A quadcopter's flying camera is screwed by its back to this part, which tilts between two walls. Datum: the pivot axis, in mm.

- The walls' inner faces are 28.8 apart.
- On each side the part turns with a soft bush, 3 long in all, with a 4.1 x 1.4 slot. Its flange is 8 across and 0.8 thick and lies inside the wall.
- The floor is 26 below the pivot, the roof 9 above.
- Camera: 26 square, up to 12 deep, 12 g, M2 back screws on a 22 square, lead from the middle of its back.
- It must tilt from 0 to 30 degrees upward and bear 8 g.
- 3,000 a year.

Height is tight, so I set the camera's centre 11 mm below the pivot. Its body then reaches from 2 mm above to 24 mm below, 2 mm off the floor. At 30 degrees its upper front edge rises 8.1 mm, under the 9 mm roof.

The part is routed from 1.5 mm phenolic laminate, with a flat trunnion on each side. At 4.2 x 1.5 mm the trunnion is 0.1 mm over the bush's slot both ways, so the bush grips it. The shoulders stand 13.5 mm from the middle. With the flange that makes 14.3 mm, 0.1 mm short of the wall. Round reliefs in the corners let the flange seat flat. They have the 0.5 mm radius of a 1 mm cutter and their centres 2.6 mm off the pivot axis, so they take the shoulder away from 2.1 to 3.1 mm. The flange reaches 4 mm, and so does the top edge: that leaves a seat of 0.9 mm above and below. With reliefs of 0.9 mm radius and a top edge at 3 mm, the flange would find 0.1 mm of shoulder below and none above, and could slip inward.

Lower down the plate widens to 28.4 mm, 0.2 mm off each wall. A 23 x 21 mm window passes the lead, and its cut corners leave material round the four 2.2 mm screw holes.

CAD program (build123d, mm):

```python
"""Camera plate, drawn lying flat: x across, y up from the pivot axis, which runs at z = 0.75, half the thickness. The camera goes on the face at z = 1.5."""

from build123d import *

THIN_T = 1.5  # laminate
M2_CLEAR = 2.2
LEAD_IN = 0.3
PLAY = 0.2  # between routed pieces
CAMERA_BAY = 28.8  # for a camera case or bracket 28 wide
RELIEF_R = 0.5  # a 1 mm cutter's; clears the routed corner and leaves the flange a seat
TRUNNION_W = 4.2
BUSH_FLANGE_D, BUSH_FLANGE_T = 8, 0.8
BUSH_L = 3
CAMERA_PLATE_W, CAMERA_PLATE_DROP, CAMERA_PLATE_R = CAMERA_BAY - 2 * PLAY, 24.2, 2.5
SHOULDER_X = (CAMERA_BAY - PLAY) / 2 - BUSH_FLANGE_T  # seats the bush's flange
SHOULDER_DROP, SHOULDER_BLEND_DROP, SHOULDER_BLEND_R = 5, 9, 5
CAMERA_CENTRE, CAMERA_SCREW_PITCH = -11, 22  # back screws of a 26 mm camera
CAMERA_WINDOW_W, CAMERA_WINDOW_H, CAMERA_WINDOW_CUT, CAMERA_WINDOW_R = 23, 21, 4.5, 1.5  # whole width and height, corner cut, corner radius


def pair(x, y):
    return [(x, y), (-x, y)]


def four(x, y):
    return pair(x, y) + pair(x, -y)


def mirrored(points):
    """The other side of a half outline, in the order that carries on round it."""
    return [(-x, y, radius) for x, y, radius in reversed(points) if x]


def rounded(corners):
    """A polygon of corners (x, y, radius)."""
    with BuildSketch() as face:
        Polygon(*[(x, y) for x, y, _ in corners], align=None)
        for x, y, radius in corners:
            if radius:
                fillet(face.vertices().sort_by_distance((x, y, 0))[0], radius)
    return face.sketch


half, top = CAMERA_PLATE_W / 2, BUSH_FLANGE_D / 2  # the shoulder goes up as far as the flange
wide, high = CAMERA_WINDOW_W / 2, CAMERA_WINDOW_H / 2
body = [(half, -CAMERA_PLATE_DROP, CAMERA_PLATE_R), (half, -SHOULDER_BLEND_DROP, SHOULDER_BLEND_R), (SHOULDER_X, -SHOULDER_DROP, SHOULDER_BLEND_R), (SHOULDER_X, top, 0)]
window = [(x, CAMERA_CENTRE + y, CAMERA_WINDOW_R) for x, y in ((wide - CAMERA_WINDOW_CUT, -high), (wide, CAMERA_WINDOW_CUT - high), (wide, high - CAMERA_WINDOW_CUT), (wide - CAMERA_WINDOW_CUT, high))]
with BuildPart() as plate:
    extrude(rounded(body + mirrored(body)), amount=THIN_T)
    with BuildSketch() as trunnions:
        Rectangle(2 * (SHOULDER_X + BUSH_L), TRUNNION_W)  # ends flush with the bushes
        chamfer(trunnions.vertices(), LEAD_IN)
    extrude(amount=THIN_T)
    with Locations(*four(SHOULDER_X, TRUNNION_W / 2 + RELIEF_R)):
        Hole(RELIEF_R)
    extrude(rounded(window + mirrored(window)), amount=THIN_T, mode=Mode.SUBTRACT)
    with Locations((0, CAMERA_CENTRE)):
        with GridLocations(CAMERA_SCREW_PITCH, CAMERA_SCREW_PITCH, 2, 2):
            Hole(M2_CLEAR / 2)

result = plate.part
```
